This is the moving piston of a foot pump that lifts a motorcycle table. It runs in a barrel with a 10 mm bore. Outward from a shoulder in the barrel, the bore is 50.5 mm long, then comes a 3 mm seat for an O-ring and back-up ring, and a retaining nut ends 4 mm further out. Inward of the shoulder the bore is 12 mm for 25 mm. The stroke is 20.5 mm. A clevis with an M10 thread, 20 mm deep, drives the plunger from a pin 40 mm beyond the clevis's face, up to 4 degrees off the axis. The pressure reaches 46 MPa, and a spring pulls the plunger back with 100 to 155 N. Outside are dust and damp. 1,500 a year.

At 46 MPa the plunger pushes with 3.6 kN. Four degrees off the axis, that puts up to 250 N sideways on the pin, or 10 Nm at the clevis's face. The M10 thread's core then sees about 190 MPa in bending and 70 in compression, so I use heat-treated 42CrMo4.

The rod is 9.96 mm, 0.04 mm loose in its bore, and keeps that size right up to the thread. It is 78.5 mm long: 57.5 mm from the shoulder to the nut's face, 20.5 mm of stroke and 0.5 mm to spare. An 11.5 mm collar, 3 mm long, runs in the wider bore and meets the shoulder, so the spring cannot draw the plunger out.

It is turned and threaded, then ground and hard chromed on the rod, because the seal rubs there and the outer end meets dust and damp.

The model, in CadQuery:

```python
"""Plunger. z runs outward from the collar's inner face; the collar meets the barrel's shoulder at z = 3."""

import cadquery as cq

PLUNGER_D = 10
ROD_D = PLUNGER_D - 0.04
ROD_LENGTH = 78.5 + 15
ROD_EDGE = 1  # chamfer of the rod's outer end
HEAD_D = 11.5
HEAD_LENGTH = 3
HEAD_EDGE = 0.2

head = (
    cq.Workplane("XY")
    .circle(HEAD_D / 2)
    .extrude(HEAD_LENGTH)
    .edges("%CIRCLE")
    .chamfer(HEAD_EDGE)
)

rod = (
    cq.Workplane("XY", origin=(0, 0, HEAD_LENGTH))
    .circle(ROD_D / 2)
    .extrude(ROD_LENGTH)
    .faces(">Z")
    .edges()
    .chamfer(ROD_EDGE)
)

result = head.union(rod)
```
